Design one arm, for left and right, that joins a grip bar to a lid's lock shaft.

Take distances from the lid's centre. The shaft is 12 mm with flats 8 mm apart and ends 98 mm out with an M4 thread. The flats face along the arm. A steel hook sits on the same flats; its outer face is 85.1 mm out, and the screw must clamp your part on it. The lid has an 18 mm bearing bore for it about 100 mm out. The lid's side is 106.7 mm out, the instrument's side 125 mm.

The grip is a 14 mm bar, 130 mm from the shaft's axis, ending 107.3 mm out with an M4 thread. Locked, the arm slopes 15 degrees down over a housing 54 mm below the shaft. One hand pushes with up to 60 N, perhaps all at one arm. Wiped with ethanol; 3,000 a year.

An arm that is symmetrical about its own length fits both sides, so one mould makes the pair. Glass-filled nylon is stiff, wears well as a bearing and stands ethanol.

The arm tapers from 30 to 24 mm wide and is 10 mm thick, so it ends 117.3 mm out. Solid, it would sink and warp; I core it from the inner face to 3 mm walls, with a 2 mm rib along the middle and 2 degrees of draft.

An 18 mm hub reaches in through the lid's bearing and ends on the hook. Its socket has the shaft's two flats and a floor 98.3 mm out, 0.3 mm past the shaft's end, so the screw clamps hub against hook. If one arm takes all 60 x 130 = 7,800 N mm, the flats bear about 23 MPa on average.

The grip's end butts on a boss at the small end. Both screw heads sink into 9.4 mm pockets from outside.

The part in build123d (millimetres):

```python
"""Handle arm. The origin lies on the shaft's axis at the arm's inner face, 107.3 mm out from the lid's centre; x runs to the grip, z points outward."""

from math import asin, cos, radians, sin, tan
from build123d import *

WALL = 3
DRAFT = 1
SHAFT_D = 12
SHAFT_HALF = 98
FLAT = 4
HUB_D = 18
CARRIER = (157, 98)
PLAY = 0.3
STEEL = 3
LINK_X = CARRIER[0] / 2 + PLAY
HOOK_X = LINK_X + STEEL + PLAY
ARM_X = 107.3
ARM_T = 10
ARM_L = 130
GRIP_D = 14
CUT, KEEP = Mode.SUBTRACT, Mode.INTERSECT
UP = (Align.CENTER, Align.CENTER, Align.MIN)


def slope(angle):
    return tan(radians(angle))


def span(size, middle=0):
    return middle - size / 2, middle + size / 2


def drafted(sketch, plane, high, angle):
    """A sketch drawn up from its plane; it narrows by the draft angle."""
    with BuildPart() as prism:
        extrude(sketch, high)
        if angle:
            draft(prism.faces().filter_by(Axis.Z, reverse=True), Plane.XY, angle)
    return plane * prism.part


def box(x, y, z, r=0, draft=0, mode=Mode.ADD):
    """A block over the spans x and y, from z[0] to z[1]; it narrows that way by its draft."""
    with BuildSketch() as plan:
        size = abs(x[1] - x[0]), abs(y[1] - y[0])
        RectangleRounded(*size, r) if r else Rectangle(*size)
    add(drafted(plan.sketch, Plane((sum(x) / 2, sum(y) / 2, z[0]), (1, 0, 0), (0, 0, z[1] - z[0])), abs(z[1] - z[0]), draft), mode=mode)


def pins(places, z, d, draft=0, mode=Mode.ADD):
    """Round bosses or holes from z[0] to z[1]; they narrow that way by their draft."""
    h = abs(z[1] - z[0])
    with Locations([Location((*at, z[0]), (180 * (z[1] < z[0]), 0, 0)) for at in places]):
        Cone(d / 2, d / 2 - h * slope(draft), h, align=UP, mode=mode) if draft else Cylinder(d / 2, h, align=UP, mode=mode)


def rim(part, way=1):
    """The edges where the faces that look up (or down) meet the walls."""
    edges = [e for f in part.faces() if way * f.normal_at().Z > 0.5 for e in f.edges()]
    return [e for e in edges if edges.count(e) == 1]


def flatted(d, across):
    """A round with two flats."""
    with BuildSketch() as section:
        Circle(d / 2)
        Rectangle(across, 2 * d, mode=KEEP)
    return section.sketch


def shaft_section(play):
    return flatted(SHAFT_D + 2 * play, 2 * (FLAT + play))


def arm_form(inset):
    with BuildSketch() as plan:
        big, small = 15 - inset, 12 - inset
        lean = asin((big - small) / ARM_L)
        Polygon(*[(x + r * sin(lean), s * r * cos(lean)) for x, r, s in ((0, big, -1), (ARM_L, small, -1), (ARM_L, small, 1), (0, big, 1))], align=None)
        Circle(big)
        with Locations((ARM_L, 0)):
            Circle(small)
    return drafted(plan.sketch, Plane.XY, ARM_T - inset, 2)


end, seat = HOOK_X + STEEL - ARM_X, SHAFT_HALF + PLAY - ARM_X
with BuildPart() as arm:
    add(arm_form(0))
    fillet(rim(arm.part), 3)
    add(arm_form(WALL), mode=CUT)
    box((0, ARM_L), span(2), (ARM_T - WALL, 0), 0, DRAFT)
    pins([(0, 0)], (ARM_T - WALL, end), HUB_D, DRAFT / 2)
    pins([(ARM_L, 0)], (ARM_T - WALL, 0), GRIP_D + 0.2, DRAFT)
    add(drafted(shaft_section(0.14), Plane.XY.offset(end), seat - end, DRAFT / 2), mode=CUT)
    for x, z in ((0, seat), (ARM_L, 0)):
        pins([(x, 0)], (ARM_T, z + WALL), 9.4, DRAFT, CUT)
        pins([(x, 0)], (z + WALL, z), 4.4, 0, CUT)

result = arm.part
```
